The wrist of a palletizing robot pivots on a 30 mm pin with two taper roller bearings. Four M5 screws on a 44 mm circle draw the pin's 56 mm flange toward a milled face on the wrist's aluminium housing, and a shoulder on the pin loads the bearings.

The stack of tolerances leaves a gap of 0.2 to 0.8 mm under the flange when the preload is right. The fitter measures it on each robot. Give us the piece that fills this gap; nominally it is 0.5 mm. It never moves, but must not settle under the screws. One per robot, 300 robots a year.

The thickness is the only working dimension: a thinner piece lets the pin go deeper and raises the preload. So I take it from rolled stock and leave the faces as they are. DC01 shim stock comes in graded thicknesses, and the fitter picks from 0.2 to 0.8 mm. Steel does not creep under the screws as a soft packing would.

The outline is laser-cut, since one flat program serves every thickness without a die. All edges are then deburred flush with the faces: a burr would hold the flange up, and settle later under the screws. The disc is 56 mm across and supports the whole flange. Its 30.5 mm bore clears the pin, and four 5.5 mm holes let the M5 screws pass and keep it in place.

The model, in CadQuery:

```python
"""Wrist shim."""

import cadquery as cq

CLEAR = {3: 3.4, 4: 4.5, 5: 5.5, 6: 6.6, 8: 9, 10: 11, 12: 13.5}

WRIST_SEAL_BORE = 30
WRIST_PIN_FLANGE = (56, 6)
SHIM_T = 0.5  # under the pin's flange; picked from 0.2 to 0.8 to preload the wrist's bearings
WRIST_PIN_BOLT_SIZE = 5
d = WRIST_PIN_FLANGE[0]
t = SHIM_T

result = (
    cq.Workplane("XY")
    .circle(d / 2)
    .circle((WRIST_SEAL_BORE + 0.5) / 2)
    .polarArray(44 / 2, 45, 360, 4)
    .circle(CLEAR[WRIST_PIN_BOLT_SIZE] / 2)
    .extrude(t)
)
```
